The back of a toy robot's head starts at a seam at y 7, where the front shell is 114.6 mm wide and spans heights 106 to 210.3 above the desk; x and y are from the neck's axis, with +y behind, and there is room back to y 65. Bosses in the front shell for three 2.2 mm screws end at x 0, y -18, height 200, and x ±35.8, y -13, height 120.6, and at the neck a round plate of 21.7 mm radius has a rim of 24.5 mm at heights 111.7 to 113.3 to hook over. Two ear stems, 8.2 mm square with 12.4 x 11 mm flanges inside, come out at x ±22.5, y 38.3, height 190.3, along (±0.13, 0.78, 0.61), each pulled with up to 70 N; 20,000 heads are made yearly.

An ear's pull arrives as a flange pressing outward from inside. The skin there is curved and aslant, so a flat seat, 2 mm thick and square to the stem, is set into it. Its opening runs along y, the direction in which the mould opens, and the stem comes through aslant. That saves a side core for each ear.

The rest is a 2 mm skin in injection-moulded ABS, domed back to y 57. A lip reaches 1.5 mm past the seam into the front shell and keeps crumbs out.

The front shell's bosses end well ahead of the seam. Three wells, 5.2 mm wide inside 1.3 mm walls, therefore run forward from the back of the head, and the screw heads bear on 1.6 mm of plastic at their ends. At the neck two ribs at x ±9 hook over the plate's rim, so the lower edge can't be prised up.

The model, in FreeCAD:

```python
"""Rear head."""

import math
import FreeCAD as App
import Part
from FreeCAD import Vector

WALL = 2
THIN = 1.6
DRAFT, RIB_DRAFT = 1.2, 0.6  # degrees
PLAY = 0.1
LIP_H = 1.5
LIP_IN = 1.05
CLEAR = 2.5
WELL = 5.2
NECK_Z = 106
NECK_PLATE_R = 21.7
NECK_FLANGE_R = 24.5
NECK_FLANGE_Z = 5.7
HEAD_W, HEAD_MID, HEAD_TOP, HEAD_LOW = 57.3, 153, 210.3, 106  # half width; heights of widest line, crown and chin
HEAD_SEAM = 7
HEAD_BACK = 50
HEAD_ROUND, HEAD_FULL = (2.15, 2.6), 2.15  # fullness: above and below the widest line; back
EAR_TIP = (34, 65, 212)
EAR_AXIS = (0.13, 0.78, 0.61)
EAR_BOSS = (-7, 0)
EAR_SEAT = 35.6
STEM_W = 8.2
HEAD_SCREWS = [(0, -18, 200), (-35.8, -13, 120.6), (35.8, -13, 120.6)]
JAW_X, JAW_T, JAW_H = 9, 1.6, 5  # hooks over the neck plate's flange
Y, Z = Vector(0, 1, 0), Vector(0, 0, 1)
FAR = 150


def tan(degrees):
    return math.tan(math.radians(degrees))


def rod(at, way, d, length, draft=0):
    """A pin or boss, d across at `at`, that widens along `way` by the draft."""
    if draft:
        return Part.makeCone(d / 2, d / 2 + length * tan(draft), length, at, way)
    return Part.makeCylinder(d / 2, length, at, way)


def rib(x, y, z):
    """A rib between pairs of coordinates, low to high; it narrows toward -y."""
    n = (y[1] - y[0]) * tan(RIB_DRAFT)
    return Part.makeWedge(x[0] + n, y[0], z[0] + n, z[0], x[0],
                          x[1] - n, y[1], z[1] - n, z[1], x[1])


def oval(degrees, fullness):
    """The point of a unit superellipse at an angle: fullness 2 is a circle, 4 nearly a square."""
    c, s = math.cos(math.radians(degrees)), math.sin(math.radians(degrees))
    r = (abs(c) ** fullness + abs(s) ** fullness) ** (-1 / fullness)
    return r * c, r * s


def loop(points):
    curve = Part.BSplineCurve()
    curve.interpolate(Points=points, PeriodicFlag=True, Parameters=[float(i) for i in range(len(points) + 1)])
    return Part.Wire([curve.toShape()])


def head_section(angle, wall):
    """The head's outline across y, from the seam (angle 0) to the back at 90."""
    size, out = oval(angle, HEAD_FULL) if angle > 0 else (1, math.radians(angle))
    deep = out * (HEAD_BACK - wall)
    wide, up, down = (size * (half - wall - deep * tan(DRAFT)) for half in (HEAD_W, HEAD_TOP - HEAD_MID, HEAD_MID - HEAD_LOW))
    ring = [oval(a, HEAD_ROUND[a < 0 or a > 180]) for a in range(-90, 270, 10)]
    return loop([Vector(wide * c, HEAD_SEAM + deep, HEAD_MID + s * (up if s > 0 else down)) for c, s in ring])


def head_form(wall=0):
    """Rear half of the head, `wall` inside its skin; all but the skin itself run on past the seam."""
    sections = [head_section(4.4 * k, wall) for k in range(-1 if wall else 0, 21)]
    return Part.makeLoft(sections, True, False, False, 8)


def head_lap(wall, start, end):
    """The outline at the seam, `wall` inside the skin, from y = start to end."""
    face = Part.Face(head_section(0, wall))
    face.translate(Y * (start - HEAD_SEAM))
    return face.extrude(Y * (end - start))


def ear_axis(side):
    return Vector(side * EAR_AXIS[0], EAR_AXIS[1], EAR_AXIS[2]).normalize()


def ear_point(side, place, down):
    """A point `down` the ear from the middle of its round tip, and `place` outward and across."""
    axis = ear_axis(side)
    out = axis.cross(Z).normalize() * side
    across = axis.cross(out)
    tip = Vector(side * EAR_TIP[0], EAR_TIP[1], EAR_TIP[2])
    return tip + out * place[0] + across * (side * place[1]) - axis * down


def neck_opening():
    """Round, and open straight back to the seam in the front shell."""
    r = NECK_PLATE_R + 2 * PLAY
    z = HEAD_LOW - 30
    x = math.sqrt(r ** 2 - HEAD_SEAM ** 2)
    a, b = Vector(x, HEAD_SEAM, z), Vector(-x, HEAD_SEAM, z)
    c, d = Vector(-r, HEAD_SEAM, z), Vector(-r, 0, z)
    e, f = Vector(r, 0, z), Vector(r, HEAD_SEAM, z)
    outline = Part.Wire([
        Part.Arc(a, Vector(0, r, z), b).toShape(),
        Part.LineSegment(b, c).toShape(),
        Part.LineSegment(c, d).toShape(),
        Part.Arc(d, Vector(0, -r, z), e).toShape(),
        Part.LineSegment(e, f).toShape(),
        Part.LineSegment(f, a).toShape(),
    ])
    return Part.Face(outline).extrude(Z * 34.8)


def jaws():
    """Two ribs that hook over the neck plate's flange."""
    flange, tip = NECK_Z + NECK_FLANGE_Z, math.sqrt((NECK_PLATE_R + 0.4) ** 2 - (JAW_X - JAW_T / 2) ** 2)
    groove = rod(Vector(0, 0, flange - PLAY), Z, 2 * (NECK_FLANGE_R + PLAY), THIN + 2 * PLAY)
    return [rib((x - JAW_T / 2, x + JAW_T / 2), (tip, tip + 23), (HEAD_LOW - 2, flange + JAW_H)).cut(groove) for x in (-JAW_X, JAW_X)]


def head_wells(grow=0):
    return [rod(Vector(x, y + THIN - grow, z), Y, WELL + 1.6 * grow, 65, RIB_DRAFT) for x, y, z in HEAD_SCREWS]


def ear_seat(side, d, start, end):
    """A plug along y at an ear's stem, between two planes square to the ear."""
    at, axis = ear_point(side, EAR_BOSS, EAR_SEAT), ear_axis(side)
    return rod(at - Y * 15, Y, d, 30).common(rod(at + axis * start, axis, 40, end - start))


def stem_hole(side):
    """The opening along y for an ear's stem, which comes through aslant."""
    at, axis = ear_point(side, EAR_BOSS, EAR_SEAT), ear_axis(side)
    x_dir = Y.cross(axis).normalize()
    slant = abs(axis.cross(x_dir).y)
    w, h = STEM_W + 2 * PLAY, STEM_W * axis.y + WALL * slant + 2 * PLAY
    hole = Part.makeBox(w, h, 14, Vector(-w / 2, -h / 2, 0))
    hole = hole.makeFillet(1, [e for e in hole.Edges if abs(e.Length - 14) < 1e-6])
    hole.Placement = App.Placement(at - axis * (WALL / 2) - Y * 7, App.Rotation(x_dir, Y.cross(x_dir), Y, "ZXY"))
    return hole.common(ear_seat(side, 13, -WALL - 1, 1))


shell = head_form().fuse(head_lap(LIP_IN, HEAD_SEAM - LIP_H, HEAD_SEAM))
shell = shell.cut(head_form(WALL))

room = head_form(0.6).fuse(Part.makeBox(4 * FAR, FAR + HEAD_SEAM, 4 * FAR, Vector(-2 * FAR, -FAR, -2 * FAR)))
inside = [s.common(room) for s in jaws() + head_wells(THIN)]
seats = [ear_seat(side, 14.5, -WALL, WALL) for side in (-1, 1)]
shell = shell.fuse(inside + seats).removeSplitter()

for side in (-1, 1):
    shell = shell.cut([ear_seat(side, 11.5, 0, 6), stem_hole(side)])
shell = shell.cut(head_wells() + [rod(Vector(x, y - 1, z), Y, CLEAR, 4) for x, y, z in HEAD_SCREWS] + [neck_opening()])

result = shell.removeSplitter()
Part.show(result)
```
